- Closes the foot of a bathroom cabinet at the front, set back for toes.
- Datum: the wall for depth, the feet of the side panels for height. The feet stand 2 mm off the floor.
- Side panels: 15 mm thick, outer faces 590 mm apart. Their lower front edges stand 372 mm from the wall.
- At 100 mm up, the sides step forward over the plinth. The inside corner of that step has a 5 mm radius.
- The cabinet's floor panel has its underside at 100 mm.
- The drawer fronts' faces stand at 444 mm, and toes need at least 45 mm behind that line.
- Shoes knock it and mops wet it.
- 3,000 a year are needed.

Toe room lets the front face come out to 399 mm at most. A board 18 mm thick against the side panels' edges ends at 390 mm, which leaves 54 mm for toes.

It is moisture-resistant MDF, 590 × 100 mm, so it covers both side panels' edges and fills the height under the floor panel. It is sawn, then bored and rounded on the router and lacquered.

The upper rear edge has a 5 mm radius. A square edge would ride on the radius in the side panels' step and hold the plinth off. The front upright corners have a 12 mm radius, friendly to shoes and paint, with 6 mm of flat end left behind it.

Two dowel holes near each end, 26 and 74 mm up, meet the middle of the side panels' edges. They are 12 mm deep from the rear. The rounded front corners leave 2.4 mm of board at the thinnest, by each hole's outer edge, so nothing shows.

CAD program (FreeCAD, mm):

```python
"""Plinth. y = 0 is its rear face, 372 mm from the wall, and -y is the front; z = 0 is level with the side panels' feet."""

import FreeCAD as App
import Part
from FreeCAD import Vector

BOARD, THICK_BOARD = 15, 18
CASE_W = 590
PLINTH_H = 100
PLINTH_R = 12
CORNER_R = 5  # as in the inside corner of the side panels' step
DOWEL_D = 6
DOWEL_IN_FACE = 11
FACE_DEPTH = DOWEL_IN_FACE + 1
PLINTH_DOWELS = (26, 74)


def edges_at(shape, *middles):
    """The edges of shape that have their middle at one of the points."""
    return [e for e in shape.Edges if any(e.CenterOfMass.isEqual(m, 1e-4) for m in middles)]


plinth = Part.makeBox(CASE_W, THICK_BOARD, PLINTH_H, Vector(-CASE_W / 2, -THICK_BOARD, 0))
front_corners = [Vector(way * CASE_W / 2, -THICK_BOARD, PLINTH_H / 2) for way in (-1, 1)]
plinth = plinth.makeFillet(PLINTH_R, edges_at(plinth, *front_corners))
plinth = plinth.makeFillet(CORNER_R, edges_at(plinth, Vector(0, 0, PLINTH_H)))

dowel_holes = [
    Part.makeCylinder(DOWEL_D / 2, FACE_DEPTH, Vector(way * (CASE_W - BOARD) / 2, 0, z), Vector(0, -1, 0))
    for way in (-1, 1)
    for z in PLINTH_DOWELS
]

result = plinth.cut(Part.makeCompound(dowel_holes))
Part.show(result)
```
